Four of these close a drone's battery lid, turned by wet, cold fingers on a beach, so 12,000 are needed a year. Measured down from the lid's face, each passes an M4 tapped lip 1.5 mm thick and a 4.3 mm bore, and meets an M4 insert that begins at 7 mm and is 6 mm long. It must let go of the insert completely and yet stay captive in the lid. Its head presses an O-ring whose groove is 9.8 mm across, and stands in a round recess 19 mm wide at the bottom that opens upward. The clamping load is about 130 N. Salt water and sand reach all of it above the O-ring.

A load of 130 N on an M4 thread takes about 0.2 × 130 × 4 = 104 N mm, or 0.1 N m. A flat wing gives fingers that grip: across its 11 mm it means about 10 N a side.

The wing is 2.4 mm thick and rises 12 mm above the lid's face. Its 6.6 mm eye leaves a rim of about 1.7 mm, and takes a rod if salt has stuck the screw. Below it, an 11 mm collar covers the O-ring's groove.

The neck is 3 mm thick for 7 mm, so it runs free in the tapped lip. The M4 thread follows down to 12 mm, with about 4 mm in the insert. When the screw has risen 5 mm it leaves the insert, and its thread is still 0.5 mm below the lip. There it hangs captive until someone screws it through on purpose.

Wing, eye and collar would need several milling set-ups. Metal injection moulding in 316 stainless forms them at once. The mould parts along the wing and leaves a line across the collar's underside, where water could creep past the O-ring. So the collar is moulded 0.2 mm thicker, and its underside is turned smooth in the set-up that cuts the thread.

The model, in build123d:

```python
"""Hatch screw."""

import math
from build123d import *

LOCK_COLLAR_D, LOCK_COLLAR_H, LOCK_NECK, LOCK_L = 11, 1.5, 7, 12
LOCK_WING_H, LOCK_WING_T, LOCK_EYE = 12, 2.4, 6.6
UP = (Align.CENTER, Align.CENTER, Align.MIN)
CUT = Mode.SUBTRACT


def tan(degrees):
    return math.tan(math.radians(degrees))


def post(d, z0, z1, draft=0.0, mode=Mode.ADD):
    """A boss, pin or hole of diameter d at z0, which widens by the draft on its way to z1."""
    far = d / 2 + abs(z1 - z0) * tan(draft)
    with Locations((0, 0, min(z0, z1))):
        if draft:
            Cone(*((d / 2, far) if z1 > z0 else (far, d / 2)), abs(z1 - z0), align=UP, mode=mode)
        else:
            Cylinder(d / 2, abs(z1 - z0), align=UP, mode=mode)


def turned(*outline, rounds=()):
    """A solid of revolution about z through the points (radius, z); rounds: (a point's index, radius)."""
    with BuildPart() as body:
        with BuildSketch(Plane.XZ) as profile:
            Polygon(*outline, align=None)
            for k, radius in rounds:
                fillet(profile.vertices().sort_by_distance((*outline[k], 0))[0], radius)
        revolve(axis=Axis.Z)
    return body.part


def hatch_screw_head():
    with BuildPart() as head:
        with BuildSketch(Plane.XZ) as wing:
            Polygon((-3.6, 1), (3.6, 1), (6.6, LOCK_WING_H), (-6.6, LOCK_WING_H), align=None)
            fillet(wing.vertices().group_by(Axis.Y)[-1], 3.4)
            with Locations((0, LOCK_WING_H - 5)):
                Circle(LOCK_EYE / 2, mode=CUT)
        extrude(amount=LOCK_WING_T / 2, both=True)
        post(LOCK_COLLAR_D, 0, LOCK_COLLAR_H)
    return head.part


with BuildPart() as screw:
    add(hatch_screw_head())
    add(turned((0, 0), (1.5, 0), (1.5, -LOCK_NECK), (2, -LOCK_NECK - 0.5), (2, 0.5 - LOCK_L), (1.5, -LOCK_L), (0, -LOCK_L)))  # M4; the neck runs free in the lid's lip

result = screw.part
```
